- Leads a pool robot's pump jet to the left, right or rear.
- Datum: pump axis; z up from the tray it stands on; y to the rear.
- Encloses a turning hood: 89 across, 58 high, gear rim 98.4 to z 8. The hood's 52.4 collar, z 57…60.2, needs a bearing.
- Encloses a pinion at x 52, y −30: 28.4 across, to z 19.
- Holds two side nozzles: flanges at x ±109.1…111.2, 49.8 wide, 58.5 high; bodies 46.4 wide pass outward.
- Tray: screw posts at x ±62, y 38, 11.2 thick, top z 58.8; screw holes at x ±86, y −39.
- The lid's spout lands at z 61 round an opening x ±27, y 29…63.
- A deck above needs screw points at x ±100, y −3, z 79.4.
- Jet pressure to 9 kPa lifts it with 90 N.
- No 12 mm finger may enter from above.
- 60,000 a year.

One ABS moulding drops over everything that stands on the tray, so hood and nozzles need no fixings of their own. The round chamber leaves 0.8 mm beside the hood, and a bore in the roof is the upper bearing for its collar.

Two arms reach x ±112 inside. Their end walls have slots open at the bottom, which slide down over the nozzles; ribs behind trap the flanges.

The 90 N act mostly ahead of the two posts, and would tip the piece up about them. So two ears, 3 mm thick, take screws in front of the arms as well, and each screw sees some 22 N on average. A jet turned to one side sets the lift some 30 mm off the middle, and the ear's screw on that side then sees some 33 N.

Walls are 2.2 mm, with rounded corners. Bars over the rear opening leave gaps of at most 8.9 mm, and a cross rib stiffens them. Two tall bosses carry the deck.

The core forms all ducts from below; two slides shut the end slots.

The model, in CadQuery:

```python
"""Manifold. Here the pump axis stands at x 0, y 95, and the tray's top lies at z 165."""

from math import cos, radians, sin, tan
import cadquery as cq

DRAFT = 0.7  # degrees, on walls along a mould's pull
ROUND = 1.2
TIGHT_ROUND = 0.4
BOSS, PILOT, CLEAR = 8, 3.1, 4.3  # boss, pilot and clearance hole of a 3.9 thread-forming screw
MODULE = 2
PINION_TEETH = 12
PUMP_Y = 95
TRAY_Z = 165
MANIFOLD_TOP = 226
DUCTING = 2.2
DIVERTER_D, DIVERTER_TEETH, STEER_ANGLE = 89, 48, -30
STEER_CENTRES = MODULE * (DIVERTER_TEETH + PINION_TEETH) / 2
STEER_X, STEER_Y = STEER_CENTRES * cos(radians(STEER_ANGLE)), PUMP_Y + STEER_CENTRES * sin(radians(STEER_ANGLE))
PORT_HALF, ARM_END, RISER_HALF, RISER_Y = 26, 112, 27, (124, 158)
MANIFOLD_SCREWS = (62, 133)
COVER_SCREWS = (100, 92)
DECK_Z = 244.4
EAR_SCREWS = (86, 56)
EAR_HALF = 6
EAR_THICK = 3
COLLAR_D = 52.4
RISER_BARS = (-16.8, -5.6, 5.6, 16.8)


def drafted(corners, z0, z1, r=0):
    """A polygon with corner radius r at z0, narrowing toward z1."""
    outline = cq.Sketch().polygon([*corners, corners[0]])
    if r:
        outline = outline.vertices().fillet(r)
    block = cq.Workplane("XY", origin=(0, 0, z0)).placeSketch(outline).extrude(abs(z1 - z0), taper=DRAFT)
    return block if z1 > z0 else block.mirror("XY", (0, 0, z0))


def rib(x0, x1, y0, y1, z0, z1, r=0):
    """A block of these sizes at z0, narrowing toward z1."""
    return drafted([(x0, y0), (x1, y0), (x1, y1), (x0, y1)], z0, z1, r)


def peg(d, z0, z1, at=(0, 0), draft=DRAFT):
    """A round post or core pin, d across at z0, narrowing toward z1."""
    high = abs(z1 - z0)
    cone = cq.Solid.makeCone(d / 2, d / 2 - high * tan(radians(draft)), high, cq.Vector(*at, z0), cq.Vector(0, 0, z1 - z0))
    return cq.Workplane(obj=cone)


def rod(d, z0, z1, at=(0, 0)):
    return cq.Workplane("XY", origin=(*at, z0)).circle(d / 2).extrude(z1 - z0)


def pilot(z0, z1, at=(0, 0), d=PILOT):
    """The cored hole of a thread-forming screw that enters at z0."""
    return peg(d + 0.1, z0 - (0.5 if z1 > z0 else -0.5), z1, at, 0.6)


def eased(shape, r):
    """The shape with the edges of its top face rounded."""
    return shape.faces(">Z").edges().fillet(r)


def inside_corners(part):
    """The part's sharp inside edges."""
    solid = part.solids().val()

    def is_inside_corner(edge):
        middle = edge.positionAt(0.5)
        normals = [face.normalAt(middle) for face in edge.ancestors(solid, "Face")]
        a, b = normals[0], normals[-1]
        # beside an inside corner, square to its bisector, there is material
        return a.cross(b).Length > 0.5 and solid.isInside(middle + (a - b) * 0.01)

    return part.edges().filter(is_inside_corner)


def both(shape):
    """The shape, and its mirror image on the other side."""
    return shape.mirror("YZ", union=True)


def manifold_body(grow):
    """Chamber, skirt over the gears, two side arms, pockets for the posts and the rear riser. The inside is rounded under its roofs."""
    z0, top, pump, inside = TRAY_Z - (grow == 0), MANIFOLD_TOP - DUCTING + grow, (0, PUMP_Y), grow == 0
    rooms = [
        peg(DIVERTER_D + 1.6 + 2 * grow, z0, top, pump),
        peg(MODULE * DIVERTER_TEETH + 6 + 2 * grow, z0, TRAY_Z + 10 + grow, pump),
        peg(31 + 2 * grow, z0, TRAY_Z + 20 + grow, (STEER_X, STEER_Y)),
        rib(-RISER_HALF - 0.8 - grow, RISER_HALF + 0.8 + grow, PUMP_Y, RISER_Y[1] + 0.8 + grow, z0, top, 3 + grow),
    ]
    arms = rib(-ARM_END - grow, ARM_END + grow, PUMP_Y - PORT_HALF - grow, PUMP_Y + PORT_HALF + grow, z0, top)
    pocket = rib(MANIFOLD_SCREWS[0] - 6 - grow, MANIFOLD_SCREWS[0] + 6 + grow, PUMP_Y, MANIFOLD_SCREWS[1] + 6 + grow, z0, top, 3 + grow)
    if inside:
        rooms, pocket = [eased(room, ROUND) for room in rooms], eased(pocket, TIGHT_ROUND)
        arms = arms.faces(">Z").edges("|X").fillet(ROUND)
    body = arms
    for room in rooms:
        body = body.union(room)
    return body.union(both(pocket))


def nozzle_slot():
    return rib(ARM_END - 2, ARM_END + 6, PUMP_Y - PORT_HALF + 1.8, PUMP_Y + PORT_HALF - 1.8, TRAY_Z - 1, MANIFOLD_TOP - DUCTING - 0.2)


def riser_grid():
    """The gaps of the finger guard over the riser."""
    xs, mid = (-RISER_HALF - 1.3, *RISER_BARS, RISER_HALF + 1.3), sum(RISER_Y) / 2 + 1
    gaps = cq.Workplane("XY")
    for a, b in zip(xs, xs[1:]):
        for y0, y1 in ((RISER_Y[0], mid - 1), (mid + 1, RISER_Y[1])):
            gap = cq.Workplane("XY", origin=(a + 1.3, y0, MANIFOLD_TOP - DUCTING - 1))
            gaps = gaps.add(gap.box(b - a - 2.6, y1 - y0, DUCTING + 2, centered=False))
    return gaps


def manifold_ear():
    """At the foot of an arm's front wall, for a screw into the tray."""
    (x, y), root, spread = EAR_SCREWS, PUMP_Y - PORT_HALF + EAR_HALF, 2 * EAR_HALF + 3
    return drafted([(x - EAR_HALF, y - EAR_HALF), (x + EAR_HALF, y - EAR_HALF), (x + spread, root), (x - spread, root)], TRAY_Z, TRAY_Z + EAR_THICK, 4)


roof, mid = MANIFOLD_TOP - DUCTING, sum(RISER_Y) / 2 + 1
manifold = (
    manifold_body(DUCTING)
    .union(both(peg(BOSS + 0.2, MANIFOLD_TOP - 1, DECK_Z, COVER_SCREWS)))
    .union(both(manifold_ear()))
)
manifold = inside_corners(manifold).fillet(ROUND)
manifold = (
    manifold.cut(manifold_body(0))
    .cut(both(nozzle_slot()))
    .cut(both(rod(CLEAR, roof - 1, 230, MANIFOLD_SCREWS)))
    .cut(both(rod(CLEAR, TRAY_Z - 1, TRAY_Z + EAR_THICK + 1, EAR_SCREWS)))
    .cut(both(pilot(DECK_Z, MANIFOLD_TOP, COVER_SCREWS, d=PILOT + 0.1)))
    .cut(rod(COLLAR_D + 0.4, roof - 1, 230, (0, PUMP_Y)))
    .cut(riser_grid())
)
manifold = manifold.union(rib(-RISER_HALF - 1, RISER_HALF + 1, mid - 1, mid + 1, roof + 0.1, roof - 5))  # stiffens the guard
keeper = rib(ARM_END - 5.8, ARM_END - 3.4, PUMP_Y + PORT_HALF - 3, PUMP_Y + PORT_HALF + 0.5, roof + 1, roof - 14)
manifold = manifold.union(both(keeper.mirror("XZ", (0, PUMP_Y, 0), union=True)))  # keep the nozzles in

result = manifold
```
